A jaw swings on this pin in a pair of locking pliers. The pin is fitted once and never removed.

Measured from the outer face of the near wall:
- near wall 0 to 2.5 mm, with a 6.0 mm hole;
- jaw 7.85 mm thick, with a 6.0 mm hole, in a gap from 2.5 to 10.7 mm;
- far wall 10.7 to 13.2 mm, with a 5.1 mm hole.

The jaw puts 7 kN on the pin and turns through about 58 degrees, some 20 times a day. Fitting the pin must not pull the walls together onto the jaw. The tool may be 25 mm thick in all, so each end has up to 5.9 mm. Oil, damp and salt are normal. 20,000 a year.

The jaw must stay free however hard the pin is fastened, so the pin carries its own spacer. A 5.9 mm shoulder, 10.7 mm long, passes the near wall and the jaw and stops on the inside of the far wall. Only a 5 mm tenon goes through that wall, and its end is spun over, which swells it to fill the 5.1 mm hole. The spun head then clamps the far wall against the shoulder, not the two walls on the jaw.

As a simple beam on the two walls, 7 kN spread over the jaw bends the pin with 11.9 N·m, which is about 590 MPa in 5.9 mm. Soft rivet steel would yield, so it is 23MnB4, cold headed and tempered to 30 HRC, with a yield around 800 MPa. The tail is left soft for spinning. Nickel protects it.

Both ends finish as round heads, 8.8 mm across and 3 mm high, 19.2 mm overall.

The part in CadQuery (millimetres):

```python
"""Pivot rivet as set: both heads formed, the tenon swollen to its hole.

z = 0 is the outer face of the near wall; the far wall lies below it, toward -Z.
"""

import math

import cadquery as cq

RIVET = (5, 8.8, 3)
RIVET_HOLE = 5.1
SHOULDER_D = 5.9
JAW_T = 8  # the fixed jaw, riveted between the same two walls; the jaw that swings on this pin is 7.85
TANG_PLAY = 0.2  # lets the fixed jaw slip in between the walls; its own rivets then draw them on, by this much at most
FIXED_SHEET = 2.5
CHEEKS = JAW_T + TANG_PLAY + 2 * FIXED_SHEET
size = RIVET
grip = CHEEKS
shank = RIVET_HOLE
shoulder = CHEEKS - FIXED_SHEET

_, head, high = size
dome_r = (high**2 + (head / 2) ** 2) / (2 * high)
half_angle = math.asin(head / 2 / dome_r) / 2
dome_mid = (
    dome_r * math.sin(half_angle),
    high - dome_r + dome_r * math.cos(half_angle),
)

rivet = (
    cq.Workplane("XZ")
    .moveTo(0, high)
    .lineTo(0, -grip / 2)
    .lineTo(shank / 2, -grip / 2)
    .lineTo(shank / 2, 0)
    .lineTo(head / 2, 0)
    .threePointArc(dome_mid, (0, high))
    .close()
    .revolve(360, (0, 0), (0, 1))
    .mirror("XY", (0, 0, -grip / 2), union=True)
)
collar = (
    cq.Workplane("XY", origin=(0, 0, -shoulder))
    .circle(SHOULDER_D / 2)
    .extrude(shoulder)
)

result = rivet.union(collar)
```
